Behind the turning turret of a robot arm, two 9 mm cables and one 6 mm cable hang in loops, and a bracket must hold them where the loops begin. Measured from the turret's axis and its top deck, the cables should be clipped 125 to 150 mm behind the axis and 40 to 75 mm up, each thick one at two points and the thin one at one point, with P-clips 10 mm wide on M4 bolts. The deck offers two M4 threads 64 mm behind the axis and 18 mm apart, the midpoint between them 28 mm to one side of the axis, and ends at 74 mm; a fixed plate stands 19 mm from that midpoint, farther out on the same side. Allow for a 50 N tug by hand in any direction. Indoors; 300 brackets a year.

The clips sit well behind the deck's edge, so the bracket is an L: a foot that reaches out from the two screws and a leg that rises from it. One laser-cut strip of 5052-H32 with one bend does this without tooling, and this alloy takes the bend well.

The strip is 36 mm wide, which leaves 1 mm to the fixed plate, and 5 mm thick. A 50 N tug at the leg's top, 103 mm from the screw row, makes at most 5.2 N m. At that row, where two holes leave 27 mm of width, that is 46 MPa.

The inside bend radius is 8 mm. The leg is 67 mm long and leans 15° back toward the turret.

Three 4.5 mm holes stand 13 mm apart up the leg, so the 10 mm clips have 3 mm between them. The outer two holes take a thick cable's clip on each face with one shared bolt. The middle one holds the thin cable. The corners are rounded to 4 mm.

The model, in OpenSCAD:

```openscad
// Cable bracket.

$fn = 96;
eps = 0.01;

CLEARANCE_4 = 4.5;
BRACKET_T = 5;
BRACKET_W = 36;
BRACKET_Y = -28;
BRACKET_START = 55;
BRACKET_BEND_X = 139;
BRACKET_R = 8;
BRACKET_ANGLE = 105;
BRACKET_LEG = 67;
BRACKET_CORNER = 4;
BRACKET_CLIPS = [29, 55];
BRACKET_SCREWS = [for (y = [-9, 9]) [64, BRACKET_Y + y]];
BRACKET_THIN_CLIP = (BRACKET_CLIPS[0] + BRACKET_CLIPS[1]) / 2;

centre = [BRACKET_BEND_X, BRACKET_T + BRACKET_R];
bend_steps = ceil($fn * BRACKET_ANGLE / 360);

// The point that lies a length away from another, at an angle.
function reach(point, length, angle) = point + length * [cos(angle), sin(angle)];

// One side of the bent strip, from the foot's end to the leg's end.
function strip_side(r) = [
    [BRACKET_START, centre[1] - r],
    for (i = [0:bend_steps]) reach(centre, r, -90 + BRACKET_ANGLE * i / bend_steps),
    reach(reach(centre, r, BRACKET_ANGLE - 90), BRACKET_LEG, BRACKET_ANGLE)
];

function reversed(points) = [for (i = [len(points) - 1:-1:0]) points[i]];

// Cuts a round hole from the current place downward.
module plain_hole(d, depth) {
    translate([0, 0, -depth - eps])
        cylinder(d = d, h = depth + 2 * eps);
}

// The cable bracket's leg: origin where its bend ends on the inner face, x up the leg, z off that face.
module bracket_leg() {
    p = reach(centre, BRACKET_R, BRACKET_ANGLE - 90);
    translate([p[0], BRACKET_Y, p[1]])
        rotate([0, -BRACKET_ANGLE, 0])
            children();
}

// Waste outside the two rounded corners of a strip that ends at x = 0, with its upper face at z = 0.
module end_corners() {
    translate([0, 0, -BRACKET_T - eps])
        linear_extrude(BRACKET_T + 2 * eps)
            for (side = [0, 1])
                mirror([0, side])
                    translate([-BRACKET_CORNER, BRACKET_W / 2 - BRACKET_CORNER])
                        difference() {
                            square(BRACKET_CORNER + eps);
                            circle(BRACKET_CORNER);
                        }
}

module bracket() {
    difference() {
        translate([0, BRACKET_Y, 0])
            rotate([90, 0, 0])
                linear_extrude(BRACKET_W, center = true)
                    polygon(concat(
                        strip_side(BRACKET_R + BRACKET_T),
                        reversed(strip_side(BRACKET_R))
                    ));

        translate([BRACKET_START, BRACKET_Y, BRACKET_T])
            rotate([0, 0, 180])
                end_corners();
        bracket_leg()
            translate([BRACKET_LEG, 0, 0])
                end_corners();

        for (p = BRACKET_SCREWS)
            translate([p[0], p[1], BRACKET_T])
                plain_hole(CLEARANCE_4, BRACKET_T);
        bracket_leg()
            for (x = concat(BRACKET_CLIPS, [BRACKET_THIN_CLIP]))
                translate([x, 0, 0])
                    plain_hole(CLEARANCE_4, BRACKET_T);
    }
}

bracket();
```
